In a washer's belt case, a gear on a fixed pin reverses the drive for one of two rollers. This pulley turns with the gear and passes its torque to the roller's belt. Distances are from the case cover's inner face.

- Belt: HTD 5M, 25 wide, its middle at 15.5, running 1:1 to a 32-tooth pulley. An idler on its back, 26 between flanges, keeps it in line.
- Bearings: two 6001 (12 x 28 x 8) on the pin, at 3 to 11 and 19 to 27, with a spacer between their outer rings.
- Gear: its boss face lies at 29.5. A Ø27.9 spigot reaches back to 27 and keeps the bearings in. Four M4 screws on a 37 circle reach 8 beyond the boss face.
- Torque up to 22 N m in a jam; speed up to 500 rpm.
- The case is dry but reaches 70 °C.
- 150 a year.

Toothed bar in 6061 is sold with this profile, so at 150 a year the pulley is sawn from 32-tooth bar, bored and tapped, and no teeth are cut. It is 28 mm long: the belt plus 1.5 at each side, which also leaves 1.5 to the cover.

The outer rings turn with the pulley, so they must stay tight. From 20 to 70 °C the aluminium bore opens about 0.018 mm more than the steel ring. I bore it 0.02 under size, at 27.98. That alone doesn't hold every ring: N7 lets the bore come out at 27.993, and a ring may measure 27.991, which is 0.02 loose at 70 °C. Both outer rings are therefore also set in bearing retaining compound, wiped thinly onto each seat just before its ring is pressed in. Aluminium and stainless steel harden it slowly, so the rings' rims are wiped with activator first. A 1.5 mm lip with a Ø24 hole stops the first bearing, and the gear's spigot shuts in the second.

The four M4 holes have 10 mm of thread. They lie between bearing and teeth, with 2.5 mm of metal inside them and 2.2 under the tooth gaps. In a jam each screw sees 22 / (4 × 0.0185) = 297 N, and the belt pulls with 864 N.

The part in build123d (millimetres):

```python
"""Counter pulley. Carries two 6001 bearings, which the counter gear's spigot keeps in.
z = 0 is the end with the lip, 1.5 from the cover's inner face; z runs toward the gear."""

import functools
import math
from build123d import *

PITCH = {4: 0.7, 5: 0.8, 6: 1, 8: 1.25}
CORE = {4: 3.3, 5: 4.2, 6: 5, 8: 6.8}
GEAR_SCREW_PCD = 37
GEAR_THREAD = 10
BELT_PITCH = 5
BELT_LAND = 0.57
GROOVE_DEPTH, GROOVE_R, GROOVE_FLARE, GROOVE_TIP_R = 2.2, 1.6, 6, 0.48  # HTD 5M
PULLEY_TEETH = 32
PULLEY_W = 28
PULLEY_R = PULLEY_TEETH * BELT_PITCH / math.tau
BEARINGS = {6001: (12, 28, 8, 17.1), 6002: (15, 32, 9, 20.4), 608: (8, 22, 7, 12.5), 6800: (10, 19, 5, 12.9), 6801: (12, 21, 5, 14.9)}  # bore, outside, width, inner ring
OUTER_GRIP = 0.02  # N7 for an outer ring that turns in aluminium, which widens more than the ring when warm
LIP = 1.5
LIP_BORE = 24


def polar(radius, angle):
    return radius * math.cos(math.radians(angle)), radius * math.sin(math.radians(angle))


def turned(profile):
    """Revolves a profile of (radius, z) about z."""
    with BuildPart() as body:
        with BuildSketch(Plane.XZ):
            Polygon(*profile, align=None)
        revolve(axis=Axis.Z)
    return body.part


def drill_tip(d):
    return d / 2 / math.tan(math.radians(59))


def drilled_depth(size, thread):
    return thread + 3 * PITCH[size]


def tapped_hole(size, thread):
    """A blind tapped hole, down from z = 0."""
    deep = drilled_depth(size, thread)
    return turned([(0, 0), (size / 2, 0), (size / 2, -thread), (CORE[size] / 2, -thread), (CORE[size] / 2, -deep), (0, -deep - drill_tip(CORE[size]))])


@functools.cache
def pulley_outline():
    """HTD 5M grooves with flared flanks and rounded tips, one of them on +x."""
    tip = PULLEY_R - BELT_LAND
    root = tip - GROOVE_DEPTH
    foot = Vector(root + GROOVE_R, 0) + Vector(*polar(GROOVE_R, 90 + GROOVE_FLARE))
    mouth = foot + Vector(*polar(GROOVE_DEPTH, GROOVE_FLARE))
    with BuildSketch() as groove:
        with BuildLine():
            ThreePointArc((foot.X, -foot.Y), (root, 0), foot)
            Polyline(foot, mouth, (mouth.X, -mouth.Y), (foot.X, -foot.Y))
        make_face()
    with BuildSketch() as outline:
        Circle(tip)
        with PolarLocations(0, PULLEY_TEETH):
            add(groove.sketch, mode=Mode.SUBTRACT)
        fillet([v for v in outline.vertices() if math.hypot(v.X, v.Y) > tip - 0.01], GROOVE_TIP_R)
    return outline.sketch


def counter_bore():
    """Both outer rings are also set in bearing retaining compound: when warm, the tight bore alone doesn't hold every ring."""
    r = (BEARINGS[6001][1] - OUTER_GRIP) / 2
    return [(r + 0.5, PULLEY_W), (r, PULLEY_W - 0.5), (r, LIP), (LIP_BORE / 2, LIP), (LIP_BORE / 2, 0)]


with BuildPart() as pulley:
    extrude(pulley_outline(), amount=PULLEY_W)
    add(turned([(0, PULLEY_W), *counter_bore(), (0, 0)]), mode=Mode.SUBTRACT)
    with Locations((0, 0, PULLEY_W)), PolarLocations(GEAR_SCREW_PCD / 2, 4):
        add(tapped_hole(4, GEAR_THREAD), mode=Mode.SUBTRACT)

result = pulley.part
```
